- Job: holds a small camera above a robot's forearm, so that the operator sees past the arm to the gripper.
- Datum: the top of a 4 mm shelf; x along the forearm, y up.
- Shelf: two countersunk M4 holes at x = ±14, screwed from below.
- Camera: 150 g, reaches 60 mm out to one side. It has an M20x1.5 stud, 6 mm long, and a 32 mm round foot. The stud's axis must lie crosswise at x = -8, y = 80.
- Loads: its own weight is slight. Branches and door frames may knock it with 100 N from any side.
- Rain, mud.
- 12 a year.

A knock of 100 N at the top of the eye, 105 mm up, is what sizes the post. From the side it tips over the edge of the foot, 14 mm from the screws: 100 x 105 / 14 = 750 N, or 375 N for each M4. That is light work, so the foot needs no more than the plate's 28 mm.

The post is one profile milled from 6061 plate and painted. A 50 mm long foot runs up by two tangents into a round eye of 50 mm. The eye leaves 9 mm of rim round the camera's foot and 15 mm round its thread. The tangents keep the post about 50 mm wide all the way up, so a knock along the arm bends it little.

The M20 hole goes right through, though the stud fills only 6 mm of it. Two M4 threads, 11 mm deep, come in from below, so no screw head shows on top.

The part in FreeCAD (millimetres):

```python
"""Camera post."""

import math
import FreeCAD as App
import Part
from FreeCAD import Vector


def polar(radius, angle, centre=(0, 0)):
    return Vector(centre[0] + radius * math.cos(math.radians(angle)), centre[1] + radius * math.sin(math.radians(angle)), 0)


def both(value):
    return (-value, value)


POST_BOLTS = both(14)
POST_EYE = 80
PITCH = {3: 0.5, 4: 0.7, 5: 0.8, 6: 1, 8: 1.25, 10: 1.5, 16: 1.5, 20: 1.5}


def chained(arcs):
    """A face from arcs (start, middle, end) or corners (one point), joined by straight lines."""
    edges = []
    for arc, following in zip(arcs, arcs[1:] + arcs[:1]):
        if len(arc) == 3:
            edges.append(Part.Arc(*arc).toShape())
        if (arc[-1] - following[0]).Length > 1e-6:
            edges.append(Part.LineSegment(arc[-1], following[0]).toShape())
    return Part.Face(Part.Wire(edges))


def wrap(*circles):
    """The line of a belt that runs anticlockwise round circles (a, b, radius); a negative radius bends it inward."""
    normals = [math.degrees(math.atan2(q[1] - p[1], q[0] - p[0]) - math.acos((p[2] - q[2]) / math.dist(p[:2], q[:2]))) for p, q in zip(circles, circles[1:] + circles[:1])]
    arcs = []
    for k, (a, b, radius) in enumerate(circles):
        sweep = (normals[k] - normals[k - 1]) % 360 - (360 if radius < 0 else 0)
        arcs.append(tuple(polar(radius, normals[k - 1] + sweep * t, (a, b)) for t in ((0, 0.5, 1) if radius else (0,))))
    return chained(arcs)


def holes(shape, places, direction, diameter, depth):
    for place in places:
        shape = shape.cut(Part.makeCylinder(diameter / 2, depth, place, direction))
    return shape


def tapped(shape, places, direction, size, depth):
    """Blind threads, drilled deeper than they are tapped; a thread right through is a hole of its size."""
    shape = holes(shape, places, direction, size, depth)
    return holes(shape, places, direction, round((size - PITCH[size]) * 20) / 20, depth + 2.5 * PITCH[size])


def make_camera_post():
    profile = wrap((-24, 0, 0), (26, 0, 0), (-8, POST_EYE, 25))
    profile.translate(Vector(0, 0, -14))
    part = profile.extrude(Vector(0, 0, 28))
    part = holes(part, [Vector(-8, POST_EYE, 14)], Vector(0, 0, -1), 20, 28)
    return tapped(part, [Vector(x, 0, 0) for x in POST_BOLTS], Vector(0, 1, 0), 4, 11)


result = make_camera_post()
Part.show(result)
```
